A robot arm's foot stands on this base, which ties it to a display deck. 3,000 are needed a year. Angles run from the foot's first screw.

- Deck: flat steel, 8 mm thick, with six M8 threads on a 330 mm circle, the first at 31°. Its M8 × 16 button head screws (14 mm heads) must not stick out below the deck.
- Foot: 149 mm across. Four M8 screws on a 132 mm circle, at 0°, 90°, 180° and 270°, reach 7.5 mm below its underside and need threads here.
- Two 8 mm dowels, 14 mm long, on the same circle at 17° and 163°, stand 6 mm up into the foot.
- Load: 150 N m of overturning from any side.
- Room: 400 mm diameter.
- Indoors, in view of visitors.

The base has to hold threads and dowels and lie flat on a deck that already supports it, so a plain disc will do. I cut it by laser from 8 mm S235, then drill and tap it, and ream the two dowel holes.

The thickness suits both sets of screws. The foot's M8 screws get 7.5 mm of thread, and each then carries 150 / (2 × 0.066) = 1,140 N at most, little for an M8. The 16 mm deck screws pass 8 mm of plate and fill the deck's 8 mm without standing out. The 14 mm dowels sit flush below and stand 6 mm up.

At 360 mm diameter there are 8 mm of steel outside the deck screws' heads. Those holes are 9 mm, to allow for the deck's tolerances. The dowel holes are 7.98 mm for a press fit. A 0.8 mm chamfer breaks the visible top edge, which is painted.

CAD program (build123d, mm):

```python
"""Plate."""

import math
from build123d import *

TIGHT = 0.02
CLEARANCE = {2: 2.4, 2.5: 2.9, 3: 3.4, 4: 4.5, 8: 9}
PLATE_D, PLATE_T, PLATE_EDGE = 360, 8, 0.8
DECK_PCD = 330
DECK_N = 6
DECK_TURN = 41
FOOT_PCD = 132
FOOT_M = 8
FOOT_TURN = 10
FOOT_DOWEL = 8
FOOT_DOWEL_ANGLES = (17, 163)
UP = (Align.CENTER, Align.CENTER, Align.MIN)


def polar(r, angle, z=0):
    return (r * math.cos(math.radians(angle)), r * math.sin(math.radians(angle)), z)


def circle_of(pcd, n, start=0):
    return [polar(pcd / 2, start + k * 360 / n)[:2] for k in range(n)]


def foot_screw_spots():
    return circle_of(FOOT_PCD, 4)


def foot_dowel_spots():
    return [polar(FOOT_PCD / 2, a)[:2] for a in FOOT_DOWEL_ANGLES]


def deck_spots():
    return circle_of(DECK_PCD, DECK_N, DECK_TURN - FOOT_TURN)


with BuildPart() as plate:
    Cylinder(PLATE_D / 2, PLATE_T, align=UP)
    chamfer(plate.edges().sort_by(Axis.Z)[-1], PLATE_EDGE)
    for spots, d in ((deck_spots(), CLEARANCE[FOOT_M]), (foot_screw_spots(), FOOT_M), (foot_dowel_spots(), FOOT_DOWEL - TIGHT)):
        with Locations(*spots):
            Hole(d / 2)

result = plate.part
```
